- Hangs a camera under the plastic nose floor of a drone and lets its tilt be set.
- Camera: 96 mm wide, 30 mm high, 28 mm deep, about 75 g. An M3 thread in the middle of each end lies on its tilt axis.
- Working tilt: 12° downward, set once and clamped.
- The floor is level, with two 3.4 mm holes 60 mm apart, centred on the camera. They lie 2 mm behind the tilt axis.
- Keep the camera close under the floor without touching it.
- Vibration from rotors at about 50 turns a second; spray, dust and rinsing.
- Quantity: 500 a year.

The camera is held at both ends, so a U-shaped strap is the natural form: one laser-cut strip with two bends. I use 2 mm 5052-H32, which bends at a 2 mm inner radius without cracking, and anodise it.

The strap is 18 mm wide. Its ears stand 96 mm apart inside, flush against the camera, so the two end screws clamp the tilt by friction.

The tilt axis lies 23 mm below the floor. Tilted by 12°, the camera's upper edge reaches 15 cos 12° + 14 sin 12° = 17.6 mm above the axis. The strap's underside is at 21 mm, which leaves 3.4 mm. The ears end 7 mm below the axis, enough metal round a 3.4 mm hole.

Supporting both ends keeps the camera's weight between the ears, where a single arm would let it nod with the rotors.

The part in FreeCAD (millimetres):

```python
"""Camera bracket. Origin on the camera's tilt axis."""

import FreeCAD as App
import Part
from FreeCAD import Vector

NOSE_FLOOR = 302
CAMERA_AT = (0, 312, 279)
CAMERA_W = 96
SHEET_T = 2
CLEAR = {3: 3.4, 4: 4.5, 5: 5.5, 6: 6.6}
UP = (0, 0, 1)


def both_sides(points):
    return [(s * p[0], *p[1:]) for p in points for s in (1, -1)]


def rod(at, along, d, length):
    return Part.makeCylinder(d / 2, length, Vector(*at), Vector(*along))


def rounded_block(x, y, bottom, top, r):
    """A block from -x to x and -y to y, its two upper edges along y rounded."""
    block = Part.makeBox(2 * x, 2 * y, top - bottom, Vector(-x, -y, bottom))
    edges = [e for e in block.Edges
             if abs(e.CenterOfMass.z - top) < 1e-6 and abs(abs(e.CenterOfMass.x) - x) < 1e-6]
    return block.makeFillet(r, edges)


CAMERA_SCREWS = both_sides([(30, CAMERA_AT[1] - 2)])
CAMERA_EAR, CAMERA_STRAP, CAMERA_TOP = 29, 18, NOSE_FLOOR - CAMERA_AT[2] - SHEET_T / 2

# middle of the sheet
x, top = CAMERA_W / 2 + SHEET_T / 2, CAMERA_TOP
bottom = CAMERA_TOP - CAMERA_EAR

outside = rounded_block(x + SHEET_T / 2, CAMERA_STRAP / 2, bottom, top + SHEET_T / 2, 2 * SHEET_T)
inside = rounded_block(x - SHEET_T / 2, CAMERA_STRAP / 2, bottom, top - SHEET_T / 2, SHEET_T)
part = outside.cut(inside)

holes = [rod((-x - 2, 0, 0), (1, 0, 0), CLEAR[3], 2 * x + 4)]
holes += [rod((px, py - CAMERA_AT[1], top - 2), UP, CLEAR[3], 4) for px, py in CAMERA_SCREWS]
for hole in holes:
    part = part.cut(hole)

result = part.removeSplitter()
Part.show(result)
```
